- Upright peg that carries the pan of a balance and gives way under overload. Heights are from the underside of the hanger that guides it.
- Hanger bores: 5.0 mm from 0 to 6, 7.0 mm from 35 to 41. The peg slides 1 mm down in them.
- A spring, 5.6 mm inside and 6.8 outside, stands on height 6 and is 12 mm long when fitted. It pushes the peg up with 4.4 N; a 0.6 mm E-clip for a 3.2 mm groove holds against height 0.
- An anvil at −2.8 takes 50 N.
- A 100 g ring weight is set down at 48.5 and must centre itself; bore 11.5, with a 45 degree mouth 15.4 wide.
- The pan's hub ends at 68: a 45 degree countersink from 8 to 5 mm, then a bore narrowing 1 in 10 up to 75.
- 20,000 yearly.

Every function here is a diameter on one axis, so the peg is turned from bar. 303 stainless cuts freely and needs no plating that would upset the sliding fits.

The stem is 4.96 mm and the shank 6.96 mm, 0.04 mm under their bores: free to slide, with little tilt. The step between them, at height 18, is the spring's upper seat. The E-clip's groove sits at the hanger's underside, and the peg ends at −1.8, which leaves exactly 1 mm to the anvil. In an overload the narrowest section is the 3.2 mm groove: 50 N over 8 mm² is 6 MPa.

A cup 20 mm across receives the ring weight. A 45 degree cone on it, 15 mm wide at the foot and 3 mm high, slides the ring to the middle.

At the top, a matching 45 degree cone bears the pan's hub. The taper above it has 0.02 mm of play, so it cannot jam, and ends in a point that finds the hub.

CAD program (CadQuery, mm):

```python
"""Pan peg. The hanger's underside, height 0 in the brief, is at z = 20 here."""

import cadquery as cq

PAN_Z = 95
HUB_H = 7
TAPER = 1 / 10
GUIDE_ZS = (20, 61)
HANGER_FLANGE = 6
PEG_SPRING = (0.6, 6.8, 8, 19.5, 12)
SHANK_D = 7
STEM_D = 5
PEG_PLAY = 0.04
PEG_END = GUIDE_ZS[0] - 1.8
CUP_D, CUP_Z, CUP_T, CONE_D, CONE_H = 20, 68.5, 3.5, 15, 3


def turned(profile):
    """Radius and height, revolved about z."""
    return cq.Workplane("XZ").polyline(profile).close().revolve(360, (0, 0), (0, 1))


SOCKET_R, TAPER_PLAY, SINK_H = 2.5, 0.02, 1.5
SHANK_R, STEM_R, TAPER_R = (SHANK_D - PEG_PLAY) / 2, (STEM_D - PEG_PLAY) / 2, SOCKET_R - TAPER_PLAY
PEG_TOP, PEG_POINT, TAPER_Z, PEG_SEAT_Z = PAN_Z - 0.5, 1.7, PAN_Z - HUB_H + SINK_H + TAPER_PLAY, GUIDE_ZS[0] + HANGER_FLANGE
POINT_R, CLIP_D, CLIP_T = TAPER_R - (PEG_TOP - PEG_POINT - TAPER_Z) * TAPER / 2, 3.2, 0.6
PEG_GROOVE = (GUIDE_ZS[0] - CLIP_T, GUIDE_ZS[0] + 0.1)
PEG_BELOW = [(STEM_R - 0.3, PEG_END), (STEM_R, PEG_END + 0.3), (STEM_R, PEG_SEAT_Z + PEG_SPRING[-1]), (SHANK_R, PEG_SEAT_Z + PEG_SPRING[-1]), (SHANK_R, CUP_Z - CUP_T), (CUP_D / 2, CUP_Z - CUP_T)]
PEG_ABOVE = [(CUP_D / 2, CUP_Z), (CONE_D / 2, CUP_Z), (CONE_D / 2 - CONE_H, CUP_Z + CONE_H), (SHANK_R, CUP_Z + CONE_H), (SHANK_R, TAPER_Z - SHANK_R + TAPER_R),
             (TAPER_R, TAPER_Z), (POINT_R, PEG_TOP - PEG_POINT), (POINT_R - PEG_POINT, PEG_TOP)]

z0, z1 = PEG_GROOVE

result = turned([(0, PEG_END), *PEG_BELOW[:2], (STEM_R, z0), (CLIP_D / 2, z0), (CLIP_D / 2, z1), (STEM_R, z1), *PEG_BELOW[2:], *PEG_ABOVE, (0, PEG_TOP)])
```
